A spindle for 10,000 rpm runs in two 6001 ball bearings (12 × 28 × 8 mm) inside an aluminium housing. It is pushed in from below with both bearings already on it. This part sits between the outer rings and pushes the upper one home against a wave spring.

- Housing bore: 28 mm.
- Spindle between the bearings: 15.9 mm across, turning.
- Distance between the facing sides of the bearings, set by shoulders on the steel spindle: 57.0 mm.
- Push at assembly: 40 N from the spring, plus the friction of the ring.
- In service the spring's preload must pass through the balls, never through this part, also when the spindle unit runs 40 K warmer.
- It may touch the outer rings only.

Yearly need: 300.

The length decides whether the bearings are preloaded. At 56.8 mm the spacer is 0.2 short of the distance between the rings. The preload draws the outer rings together by half the axial play of each bearing, and at their C3 clearance that half is about √(0.19 × 0.018) = 0.06 mm (0.19 is the excess of the two groove radii over the ball's diameter, 0.018 the radial clearance). So about 0.08 is left, and the spacer stands free. Aluminium grows more than the steel spindle, but over 57 mm and 40 K the difference is 57 × 12 × 10⁻⁶ × 40 = 0.03 mm, and the gap stays open, at about 0.05 mm.

But the same 40 N presses the rings together at assembly, so the gap stays open then too, and the push goes through the balls. At 56.8 mm the spacer is about 0.08 mm too short to push the upper ring home, and one long enough would also take the preload in service. No length does both, so no spacer meets this brief, and the choice goes to the lead engineer. Kept at the length modelled below, it spares the balls nothing and lies loose between the rings. It should be left out: the spindle's shoulders then push the upper bearing home through the balls, just as they do with the spacer in. The balls carry the 40 N in service anyway, and the upper ring has to slide freely in its bore for the spring to work.

The outside is 27.8 mm, which slides in the 28 mm bore. The bore of 24.4 keeps it on the outer rings and 4 mm clear of the spindle all round. The wall of 1.7 mm gives 139 mm² of end face, on which 40 N is nothing.

It is turned from drawn tube, with both ends faced square.

The part in OpenSCAD (millimetres):

```openscad
// Bearing spacer, between the outer rings; 0.2 short, so that the wave spring's preload passes through the balls.

$fn = 96;

BEARING_D = 28;
BEARING_W = 8;
LOWER_BEARING = 2;
UPPER_BEARING = 67;
LOWER_SHOULDER = LOWER_BEARING + BEARING_W;
SPACER_D = BEARING_D - 0.2;
SPACER_BORE = 24.4;
SPACER_L = UPPER_BEARING - LOWER_SHOULDER - 0.2;
eps = 0.01;

module ring(outside, bore, height) {
    difference() {
        cylinder(d = outside, h = height);
        translate([0, 0, -eps])
            cylinder(d = bore, h = height + 2 * eps);
    }
}

ring(SPACER_D, SPACER_BORE, SPACER_L);
```
